Design the motor pinion of a linear micro servo. It runs open, in indoor air, at about 40,000 rpm under load and 60,000 rpm free, with 0.16 N·mm at stall.

Interfaces, with x from the end of the motor's nose:
- Shaft 0.6 mm, ending at x 2.3, with a straight knurl over its last 1.8 mm, no higher than the shaft.
- Mating gear: acetal, 33 teeth, module 0.2, 20°, profile shift −0.35, thinned by 0.07 mm for backlash, outside 6.9 mm, root 5.85 mm, from x 0.75 to 1.75.
- Shafts 4.18 mm apart, straying between 4.135 and 4.30.
- Reduction 3.67:1.
- The motor is fitted with the pinion on it, past a low wall that is cut out to 2.9 mm diameter round the shaft.

The yearly number is 100,000. Price matters, so avoid any work after forming.

A reduction of 3.67 from 33 teeth leaves nine, few enough for the gear's tips to dig into the flanks. The profile shift of +0.35 thickens the teeth and matches the gear. Below 1.71 mm diameter the flanks are relieved to a 0.31 mm waist, which lets the tips pass.

The outside diameter is 2.35 mm, so it passes the 2.9 mm cut-out and clears the gear's root by 0.08 mm. The root is 1.3 mm, which leaves 0.36 mm of wall round the bore.

At stall the tooth force is 0.16/0.9 = 0.18 N. Over the gear's 1 mm width, at the tip, that bends the waist with about 4.5 MPa. Nylon PA6 carries it easily and wears well against acetal.

It is injection moulded with its bore cored to 0.57 mm, a press fit on the knurl with no later machining. The length of 2.2 mm grips the whole knurl and overlaps the gear by at least 0.55 mm at each end.

The model, in build123d:

```python
"""Pinion. Z runs along the shaft, away from the motor; z 0 is the face toward the motor, at x 0.1, just clear of the nose."""

import math
from build123d import *

MODULE, PRESSURE_ANGLE, ROOT_R = 0.2, 20, 0.06
PINION_TEETH = 9
GEAR_TEETH = 33
SHIFT = 0.35
CENTRES = MODULE * (PINION_TEETH + GEAR_TEETH) / 2 - 0.02  # set close, for the play that the bearings give back
PINION_L = 2.2
PINION_OD = 2.35
GEAR_OD = 6.9
TIP_CLEARANCE = 0.08
PINION_ROOT_D, GEAR_ROOT_D = (2 * (CENTRES - TIP_CLEARANCE) - mate for mate in (GEAR_OD, PINION_OD))
RELIEF_D, NECK_D, NECK_W = 1.71, 1.55, 0.31  # where the pinion's involute ends, and the waist of its teeth
PINION_BORE = 0.57


def spur_outline(teeth, shift, outside, root, backlash=0, relieved=False):
    """Involute teeth, the first on +X. Relieved teeth have a waist that clears the mate's tips."""
    alpha, pitch_r = math.radians(PRESSURE_ANGLE), MODULE * teeth / 2
    base_r, root_r, tip_r = pitch_r * math.cos(alpha), root / 2, outside / 2
    involute = lambda a: math.tan(a) - a
    thickness = MODULE * (math.pi / 2 + 2 * shift * math.tan(alpha)) - backlash
    half = lambda r: thickness / (2 * pitch_r) + involute(alpha) - involute(math.acos(min(1, base_r / r)))
    polar = lambda r, a: (r * math.cos(a), r * math.sin(a))
    start_r, step = RELIEF_D / 2 if relieved else base_r, 2 * math.pi / teeth
    radii = [start_r + (tip_r - start_r) * f for f in (0, 0.1, 0.3, 0.6, 1)]
    foot = math.asin(NECK_W / root) if relieved else half(root_r)
    with BuildSketch() as wheel:
        with BuildLine():
            for a in (k * step for k in range(teeth)):
                for side in (-1, 1):
                    flank = Spline([polar(r, a + side * half(r)) for r in radii])
                    if relieved:
                        ThreePointArc(polar(root_r, a + side * foot), polar(NECK_D / 2, a + side * math.asin(NECK_W / NECK_D)), flank @ 0)
                    else:
                        Line(polar(root_r, a + side * foot), flank @ 0)
                ThreePointArc(polar(tip_r, a - half(tip_r)), polar(tip_r, a), polar(tip_r, a + half(tip_r)))
                ThreePointArc(polar(root_r, a + foot), polar(root_r, a + step / 2), polar(root_r, a + step - foot))
        make_face()
        fillet([v for v in wheel.vertices() if math.hypot(v.X, v.Y) < root_r + 1e-4], ROOT_R)
    return wheel.sketch


teeth = spur_outline(PINION_TEETH, SHIFT, PINION_OD, PINION_ROOT_D, relieved=True)
with BuildPart() as pinion:
    extrude(teeth, amount=PINION_L, dir=(0, 0, 1))
    Hole(PINION_BORE / 2)

result = pinion.part
```
